- Crank for the earthing shaft of an indoor 12 kV switch: a drive pipe pulls and pushes it by hand through a little over 45°.
- It lies against a disc, 90 mm across, that is fixed to the shaft's hub. The disc has ten 9 mm holes on a 66 mm circle, and two M8 bolts through opposite holes hold the crank. Its bolts must fit in any of the ten positions.
- Both centre on the hub's spigot, 35.8 mm in diameter, of which 5 mm is left for the crank.
- The pipe's end is a pair of links, one on each side of the crank and 18 mm apart. Their eyes are 22 mm wide and turn about a 9.9 mm pin. They must swing clear of the disc's rim.
- Hand torque: 40 N m, an estimate still to be tested.
- Dry room; 2,000 cranks a year.

A flat plate is enough here, since the links pull on both sides of it and don't bend it sideways. It is laser-cut from 5 mm S235, the thickness the spigot leaves, and zinc plated.

- **Round part:** 90 mm across with a 36 mm bore, like the disc it lies on. It repeats all ten holes, so any opposite pair can take the two bolts.
- **Nose:** the pin sits 62 mm from the shaft's axis. The links' eyes reach 11 mm inward from there, which leaves 6 mm to the disc's rim.
- **Pin hole:** 10 mm, reamed after cutting, because a laser-cut edge would give the pin a rougher and looser seat. An 11 mm radius leaves 6 mm of plate round it.
- **Load:** 40 / 0.062 = 645 N at the pin. On 10 x 5 mm that is 13 MPa of bearing pressure, so mild steel has plenty in hand.

CAD program (CadQuery, mm):

```python
"""Crank plate."""

from math import acos, cos, degrees, radians, sin
import cadquery as cq

CLEAR = {4: 4.5, 5: 5.5, 6: 6.6, 8: 9, 10: 11, 12: 13.5}  # clearance holes
HUB_SPIGOT = 36
DISC_D = 90
DISC_T = 5
DISC_PCD = 66
DISC_HOLES = 10
NOSE_R = 62
NOSE_PIN_D = 10
ORIGIN = (0, 0)


def polar(r, angle, about=ORIGIN):
    return about[0] + r * cos(radians(angle)), about[1] + r * sin(radians(angle))


def crank_plate(reach):
    disc_r, nose_r = DISC_D / 2, 11
    nose = (reach, 0)
    tangent = degrees(acos((disc_r - nose_r) / reach))
    return (
        cq.Workplane("XY")
        .moveTo(*polar(disc_r, tangent))
        .threePointArc((-disc_r, 0), polar(disc_r, -tangent))
        .lineTo(*polar(nose_r, -tangent, nose))
        .threePointArc((reach + nose_r, 0), polar(nose_r, tangent, nose))
        .close()
        .extrude(DISC_T / 2, both=True)
        .faces(">Z")
        .workplane(origin=(0, 0, 0))
        .pushPoints([ORIGIN])
        .hole(HUB_SPIGOT)
        .polarArray(DISC_PCD / 2, 0, 360, DISC_HOLES)
        .hole(CLEAR[8])
        .pushPoints([nose])
        .hole(NOSE_PIN_D)
    )


result = crank_plate(NOSE_R)
```
